On a robot's turning shoulder, the harness comes up out of the swing axis and must be led over to the right, where it drops into a loop. This part holds and shelters it. Datum: the swing axis and the turret's milled pad; x forward, y left.

- Pad: x -70 to -27, y -82 to -8, iron thick enough to tap.
- Tie the harness at x -16, y 0, 104 mm above the pad, running upward.
- Tie it again at x -17, y -80, 72 mm up, running down to the right at 45°.
- Between the ties it arches to about 150 mm above the pad.
- A motor stands beyond y 32, the shoulder casting beyond x 30.
- On the right the robot's upper arm swings past, beyond y -110.
- Pull from the harness: 50 N.
- Quantity: 1,500 a year.

Both ties lie in one upright plane just behind the swing axis, so a single bent sheet does the job. I cut it by laser from 5 mm mild steel, bend it twice and powder coat it.

The foot points backward, away from the rising harness, and takes two M6 screws. The upright's front face stands at x -30. It starts 62 mm wide to suit the pad, then widens to 122 mm so that it reaches both ties, and ends 10 mm short of the motor.

Two slots hold the first tie. Two 8 mm holes, set on a slant, hold the second, so the harness leaves at 45°. At 190 mm the sheet turns forward into a brow that covers the arch and ends at x 22, clear of the casting. Its right edge, at y -100, stays 10 mm off the swinging arm.

A 50 N pull at the upper tie bends the foot's 62 mm width with about 20 MPa.

The part in build123d (millimetres):

```python
"""Cable hood."""

import math
from collections import namedtuple
from build123d import *

Z = Vector(0, 0, 1)
PLAN = Plane.XY  # sketches in (x, y), height z
STOCK = 3  # on the machined faces of castings
LEAD = 0.5  # lead-in chamfer
BREAK = 0.5  # chamfer of the cut edges that a hand meets
SLOT_W = 2  # of O-ring grooves that aren't round: 74% full
CLEAR = {3: 3.4, 4: 4.5, 5: 5.5, 6: 6.6, 8: 9, 10: 11, 12: 13.5, 16: 18}


def ring(d, count, start=0, about=(0, 0)):
    """Points on a bolt circle."""
    return [polar(d / 2, start + 360 * k / count, about) for k in range(count)]


def polar(r, angle, about=(0, 0)):
    return about[0] + r * math.cos(math.radians(angle)), about[1] + r * math.sin(math.radians(angle))


def grid(us, vs):
    return [(u, v) for u in us for v in vs]


def on(plane, spots, height):
    return [plane.from_local_coords((u, v, height)) for u, v in spots]


def oblong(u0, u1, v0, v1, r=0):
    return [(u0, v0, r), (u1, v0, r), (u1, v1, r), (u0, v1, r)]


def rounded(corners):
    """For each corner (u, v, radius) of an anticlockwise outline: start, middle and end of its arc, and its radius, negative if hollow."""
    arcs = []
    for k, (u, v, r) in enumerate(corners):
        here = Vector(u, v)
        back, forth = ((Vector(*corners[i % len(corners)][:2]) - here).normalized() for i in (k - 1, k + 1))
        half = math.radians(back.get_angle(forth)) / 2
        middle = here + (back + forth).normalized() * (r / math.sin(half) - r) if r else here
        arcs.append((here + back * (r / math.tan(half)), middle, here + forth * (r / math.tan(half)), math.copysign(r, forth.cross(back).Z)))
    return arcs


def outline(corners):
    arcs, edges = rounded(corners), []
    for (start, middle, end, r), following in zip(arcs, arcs[1:] + arcs[:1]):
        if r:
            edges.append(Edge.make_three_point_arc(start, middle, end))
        if (following[0] - end).length > 1e-6:
            edges.append(Edge.make_line(end, following[0]))
    return Wire(edges)


def inset(corners, by):
    moved = []
    for k, (u, v, r) in enumerate(corners):
        here = Vector(u, v)
        a = (here - Vector(*corners[k - 1][:2])).normalized()
        b = (Vector(*corners[(k + 1) % len(corners)][:2]) - here).normalized()
        there = here + Z.cross(a + b) * (by / (1 + a.dot(b)))
        moved.append((there.X, there.Y, r and max(r - math.copysign(1, a.cross(b).Z) * by, 0.5)))
    return moved


def lofted(plane, rows):
    """A body through rows of (height, outline), creased at each row."""
    return Solid.make_loft([plane.offset(h) * outline(corners) for h, corners in rows], ruled=True)


def pad(plane, corners, low, high, mode=Mode.ADD):
    extrude(plane.offset(low) * Face(outline(corners)), high - low, dir=plane.z_dir, mode=mode)


def boss(plane, spots, d, low, high, mode=Mode.ADD):
    add([Solid.make_cylinder(d / 2, high - low, Plane(p, z_dir=plane.z_dir)) for p in on(plane, spots, low)], mode=mode)


Bore = namedtuple("Bore", "at up d depth kind above fine", defaults=("drill", STOCK, 0))  # kind: drill, flat, bore, ream or tap; fine: a fine thread's pitch
Flat = namedtuple("Flat", "plane corners level height fit", defaults=(False,))  # face or pocket; negative height: from behind
Groove = namedtuple("Groove", "plane corners level height")  # for an O-ring, along that outline
Bevel = namedtuple("Bevel", "plane corners level size lobes start", defaults=(BREAK, (), None))
Mouth = namedtuple("Mouth", "at up d size", defaults=(LEAD,))  # chamfer at the end of a bore


def cutter(f):
    """The room that a machined feature takes."""
    if isinstance(f, Mouth):
        return Solid.make_cone(f.d / 2 + f.size, f.d / 2 - LEAD, f.size + LEAD, Plane(f.at, z_dir=-f.up))
    if isinstance(f, Flat):
        return Solid.extrude(f.plane.offset(f.level) * Face(outline(f.corners)), f.plane.z_dir * f.height)
    if isinstance(f, Groove):
        outer, inner = (cutter(Flat(f.plane, inset(f.corners, side * SLOT_W / 2), f.level, f.height)) for side in (-1, 1))
        return outer.cut(inner)
    if isinstance(f, Bevel):
        outlines, size = (f.corners, *f.lobes), abs(f.size)
        room = Part() + [cutter(Flat(f.plane, inset(corners, -3), f.level, -1.5 * f.size)) for corners in outlines]
        if f.start is not None:
            room = room.split(Plane(f.plane.from_local_coords((f.start, 0)), z_dir=f.plane.x_dir))
        return room - [lofted(f.plane, [(f.level - 2 * f.size, inset(corners, -size)), (f.level, inset(corners, size))]) for corners in outlines]
    if isinstance(f, Bore):
        point = f.d / 2 * math.tan(math.radians(20)) * (f.kind == "drill")
        section = [(0, f.above), (f.d, f.above), (f.d, -f.depth), (0, -f.depth - point)]
    elif f.core:
        top = [(f.core - 2 * LEAD, f.height), (f.core, f.height - LEAD)] if f.fit else [(f.core, f.height)]
        section = [(f.core, 0), (f.d, 0), (f.d, f.height), *top]
    else:
        top = [(f.d, f.height - LEAD), (f.d + 2 * LEAD, f.height)] if f.fit else [(f.d, f.height)]
        section = [(0, 0), (f.d, 0), *top, (0, f.height)]
    return Plane(f.at, z_dir=f.up) * Solid.revolve(Face(Wire.make_polygon([(d / 2, 0, h) for d, h in section])), 360, Axis.Z)


def machine(features):
    """Faces and seats first, then the holes."""
    for f in features:
        if not isinstance(f, Bore):
            add(cutter(f), mode=Mode.SUBTRACT)
    for kind in ("flat", "drill", "bore", "ream", "tap"):
        if holes := [cutter(f) for f in features if isinstance(f, Bore) and f.kind == kind]:
            add(holes, mode=Mode.SUBTRACT)


Sheet = namedtuple("Sheet", "t corners holes windows bends radius", defaults=((), (), (), 0))  # holes: (u, v, d); bends: (from, to, angle)


def bend_data(t, angle=90, radius=0):
    """Inner radius, k factor and allowance."""
    radius = radius or t
    k = 0.38 if radius <= t else 0.43
    return radius, k, math.radians(abs(angle)) * (radius + k * t)


def setback(t, radius=0):
    """From the outer face of a square flange back to its bend line in the flat."""
    radius, _, allowance = bend_data(t, 90, radius)
    return radius + t - allowance / 2


def drilled(spots, d):
    return [(u, v, d) for u, v in spots]


def about(spot, half_u, half_v, r):
    return oblong(spot[0] - half_u, spot[0] + half_u, spot[1] - half_v, spot[1] + half_v, r)


HOOD_T, HOOD_SPOTS = 5, grid((-56,), (-58, -30))
HOOD_X, HOOD_H = -30, 190
HOOD_FOLD = HOOD_X - setback(HOOD_T)
HOOD_BROW = HOOD_FOLD + HOOD_H - 2 * setback(HOOD_T)
CABLE_HOOD = Sheet(HOOD_T, [(-67, -76, 5), (HOOD_FOLD + 12, -76, 3), (HOOD_FOLD + 40, -100, 8), (HOOD_BROW + 52, -100, 8), (HOOD_BROW + 52, 22, 8), (HOOD_FOLD + 40, 22, 8), (HOOD_FOLD + 12, -14, 3), (-67, -14, 5)],
                   drilled(HOOD_SPOTS, CLEAR[6]) + drilled(ring(22, 2, -45, (HOOD_FOLD + 69, -80)), 8), [about((HOOD_FOLD + 101, v), 4, 3, 2) for v in (-12, 12)],
                   [((HOOD_BROW, 22), (HOOD_BROW, -100), -90), ((HOOD_FOLD, -14), (HOOD_FOLD, -76), 90)])
sheet = CABLE_HOOD
bevels = ()

with BuildPart() as part:
    pad(PLAN, sheet.corners, 0, sheet.t)
    for u, v, d in sheet.holes:
        boss(PLAN, [(u, v)], d, 0, sheet.t, Mode.SUBTRACT)
    for window in sheet.windows:
        pad(PLAN, window, 0, sheet.t, Mode.SUBTRACT)
    machine(bevels)
    for start, end, angle in sheet.bends:
        radius, _, allowance = bend_data(sheet.t, angle, sheet.radius)
        along = (Vector(end) - Vector(start)).normalized()
        out = Z.cross(along)
        root = Vector(start) - out * (allowance / 2)
        hinge = Axis(root + Z * (sheet.t + radius if angle > 0 else -radius), along * math.copysign(1, angle))
        stays = Compound(part.part.solid().split(Plane(root, z_dir=out), Keep.BOTTOM).solids())
        flange = Compound(part.part.solid().split(Plane(root + out * allowance, z_dir=out), Keep.TOP).solids())
        cuts = [f for f in stays.faces() if abs((f.center() - root).dot(out)) < 1e-4 and abs(f.normal_at().dot(out)) > 0.99]
        add(stays, mode=Mode.REPLACE)
        revolve(cuts, hinge, abs(angle))
        add(flange.translate(out * -allowance).rotate(hinge, abs(angle)))

result = part.part
```
